The lower arm of a palletizing robot is a welded box, and this part closes its front. Heights are from the shoulder axis, with the arm upright.

- Two side plates stand 150 mm apart inside. Their front edges run from 109 mm ahead of the axis at height 130 to 76 mm ahead at height 830.
- Below height 130 the arm goes on as two thick cheeks, 98 mm apart inside. The box must be tied to them.
- A roof's front eave lies 72 mm ahead at height 843 and joins this part.
- A crank hub of 100 mm radius turns about the axis between the cheeks.
- The box is twisted by up to 7,000 N m as the robot swings.
- 40 needed yearly.

A flat plate is enough, because twist loads a closed box in shear along its walls. At the narrow end the walls' middles lie 160 by 138 mm apart, so 7,000 N m gives 158 N/mm, or 20 MPa in 8 mm of S355.

The plate is 150 mm wide between the sides and sits 3 mm inside their edges, which leaves a ledge for the weld. It runs 710 mm up the slope to height 839, just under the eave.

At the bottom it narrows to a 98 mm tongue that goes 73 mm down between the cheeks and is welded to both. Without it the front wall would stop at the cheeks' top edges. The tongue ends 57 mm above the axis, where it is still 16 mm clear of the hub. One laser cut makes the whole outline.

The model, in build123d:

```python
"""Front web. The origin lies on its outer face at height 130, 106 mm ahead of the shoulder axis; y runs up the slope and z into the box."""

from build123d import *

LOW_CHEEK_IN = 49
ARM_IN = 75
WEB_T = 8
WEB_TONGUE = 73
WEB_L = 710


def block(x, y, z, mode=Mode.ADD):
    with Locations((sum(x) / 2, sum(y) / 2, sum(z) / 2)):
        Box(abs(x[1] - x[0]), abs(y[1] - y[0]), abs(z[1] - z[0]), mode=mode)


with BuildPart() as web:
    block((-ARM_IN, ARM_IN), (0.5, WEB_L), (0, WEB_T))
    block((-LOW_CHEEK_IN, LOW_CHEEK_IN), (-WEB_TONGUE, 0.5), (0, WEB_T))

result = web.part
```
